So that the 48 V switchgear and control board of a battery pallet shuttle can be wired on the bench and set on its floor as one unit, they need a common carrier, 200 a year. From its centre (x,y in mm), M5 screws come up through the floor at (±50,±68); lugs for M4 screws lie 72 apart along x about (−17,−55) for the fuse, 60 along x about (66,−45) for the contactor, 100 along x about (−25,30) for the converter, 36 along y about (−83,−49) for the negative post and 82 along y about (79,25) for the safety relay; the board's standoffs have M3 studs 4.5 mm long, 128×78 about (−25,30). The load is about 1 kg and some 15 W of heat from the converter, the underside lies on the floor out of reach, and the neighbours leave 210 × 156 mm.

With its underside flat on the floor, this part has no place for nuts, so every hole is threaded. That sets the thickness: 5 mm gives M5 one diameter of thread, M4 a little more, and it hides the standoffs' 4.5 mm studs completely.

Aluminium 5052 spreads the converter's heat into the floor and keeps the plate at 202 x 148 x 5 mm x 2.7 g/cm³ = 0.4 kg. The outline is laser-cut and the 18 holes are tapped; there is no bend and no milling.

The size follows from the outermost lugs. The contactor's screw at x = 96 lies 5 mm from the edge, and the board's at y = 69 the same. That leaves 4 mm to the neighbours on every side. The corners are rounded to 5 mm.

The part in FreeCAD (millimetres):

```python
"""Switchgear plate."""

import math
import FreeCAD as App
import Part
from FreeCAD import Vector

MOUNT, MOUNT_AT, MOUNT_SCREWS = (202, 148, 5), (183, 305), (100, 136)
SWITCHGEAR = {"Fuse holder": (166, 250, 0, 72), "Minus post": (100, 256, 90, 36), "Contactor": (249, 260, 0, 60),
              "Safety relay": (262, 330, 90, 82), "Converter": (158, 335, 0, 100)}  # x, y, turn, distance between the screws
BOARD_AT = (158, 335)
BOARD_SCREWS = (128, 78)


def grid(x, y, dx, dy):
    return [(x + i * dx / 2, y + j * dy / 2) for i in (-1, 1) for j in (-1, 1)]


def lugs(x, y, turn, pitch):
    return [(x + s * pitch / 2 * math.cos(math.radians(turn)), y + s * pitch / 2 * math.sin(math.radians(turn))) for s in (-1, 1)]


def circles(holes):
    """A sketch of holes, given as {diameter: [(x, y), ...]}."""
    return Part.makeCompound([Part.Face(Part.Wire(Part.makeCircle(d / 2, Vector(x, y, 0))))
                              for d, centres in holes.items() for x, y in centres])


SWITCHGEAR_PLATE_TAPS = {5: grid(0, 0, *MOUNT_SCREWS), 4: [p for x, y, *more in SWITCHGEAR.values() for p in lugs(x - MOUNT_AT[0], y - MOUNT_AT[1], *more)],
                         3: grid(BOARD_AT[0] - MOUNT_AT[0], BOARD_AT[1] - MOUNT_AT[1], *BOARD_SCREWS)}


def mounting_blank():
    blank = Part.makeBox(*MOUNT, Vector(-MOUNT[0] / 2, -MOUNT[1] / 2, 0))
    corners = [e for e in blank.Edges if e.BoundBox.ZLength > MOUNT[2] / 2]
    return blank.makeFillet(5, corners)


plate = mounting_blank().cut(circles(SWITCHGEAR_PLATE_TAPS).extrude(Vector(0, 0, MOUNT[2])))

result = plate
Part.show(result)
```
